- First-stage wheel of a robot's swing drive. It turns the input of a large hollow gearbox, and a cable pipe passes through its middle.
- Ratio 100:22 to a motor pinion of module 3 that stands 183 mm from the axis and is 36 mm wide.
- Datum: the input's flange, facing up, 190 mm across, with a centring spigot 140 mm across and 20 high. It has six M8 threads on a 170 mm circle.
- The casting's ceiling is 38 mm above the flange; its wall is at least 170 mm from the axis.
- Motor torque: 40 N m continuous and 96 N m peak, in both directions; wheel speed up to 880 rpm.
- Runs in grease.
- 500 a year.

Ratio and centre distance fix 100 teeth of module 3, 306 mm over the tips. At the motor's peak the teeth carry 96 / 0.033 = 2,900 N. At 30 mm wide that is about 70 MPa at the root, small for case-hardened 16MnCr5. The hard case is there for wear, since the drive reverses all day. The pinion's extra 6 mm of width covers errors in height.

The wheel fills 30 of the 38 mm under the ceiling, so screw heads on top of it would touch. A recess 250 mm across and 9 deep sinks them below the top face, and saves about 2.4 kg. The 21 mm web that remains sits on the spigot with its 140 mm bore, and the six screws clamp it, so there's no key.

It is turned, hobbed, hardened and then ground, because hardening distorts a ring of this size.

CAD program (FreeCAD, mm):

```python
"""Centre gear."""

import math
import FreeCAD as App
import Part
from FreeCAD import Vector


def polar(radius, angle):
    return Vector(radius * math.cos(math.radians(angle)), radius * math.sin(math.radians(angle)), 0)


def ring(circle, count, start=None):
    """Spots on a bolt circle; they straddle the x axis unless a start angle is given."""
    return [polar(circle / 2, (180 / count if start is None else start) + k * 360 / count) for k in range(count)]


module = 3
teeth = 100
width = 30
BACKLASH = 0.12
CENTRE_GEAR_BORE = 140
grip = width - 9  # thickness that the cap screws clamp
clear = 9  # M8 clearance hole
recess = 250


def spur_outline(module, teeth):
    """Involute teeth of 20 degrees, one of them on +x."""
    pitch, pressure = module * teeth / 2, math.radians(20)
    base, tip, root = pitch * math.cos(pressure), pitch + module, pitch - 1.25 * module

    def half(radius):
        roll = math.acos(min(base / radius, 1))
        return math.degrees((math.pi * module - 2 * BACKLASH) / (4 * pitch) + math.tan(pressure) - pressure - math.tan(roll) + roll)

    def arc(*points):
        return Part.Arc(*points).toShape()

    low = max(base, pitch - 0.95 * module)
    foot = half(low) + math.degrees(0.16 * module / root)
    edges = []
    for middle in (k * 360 / teeth for k in range(teeth)):
        edges.append(Part.makeLine(polar(root, middle - foot), polar(low, middle - half(low))))
        edges.append(arc(*(polar(r, middle - half(r)) for r in (low, pitch, tip))))
        edges.append(arc(*(polar(tip, middle + k * half(tip)) for k in (-1, 0, 1))))
        edges.append(arc(*(polar(r, middle + half(r)) for r in (tip, pitch, low))))
        edges.append(Part.makeLine(polar(low, middle + half(low)), polar(root, middle + foot)))
        edges.append(arc(*(polar(root, middle + a) for a in (foot, 180 / teeth, 360 / teeth - foot))))
    return Part.Face(Part.Wire(edges))


gear = spur_outline(module, teeth).extrude(Vector(0, 0, width))

# bore, with a chamfer at the bottom; the recess takes its top end
r = CENTRE_GEAR_BORE / 2
bore = Part.makeCone(r + 0.5, r, 0.5).fuse(Part.makeCylinder(r, width - 0.5, Vector(0, 0, 0.5)))
gear = gear.cut(bore)

# recess and screw holes
gear = gear.cut(Part.makeCylinder(recess / 2, width - grip + 2.5, Vector(0, 0, grip)))
for spot in ring(170, 6):
    gear = gear.cut(Part.makeCylinder(clear / 2, grip, spot))

result = gear.removeSplitter()
Part.show(result)
```
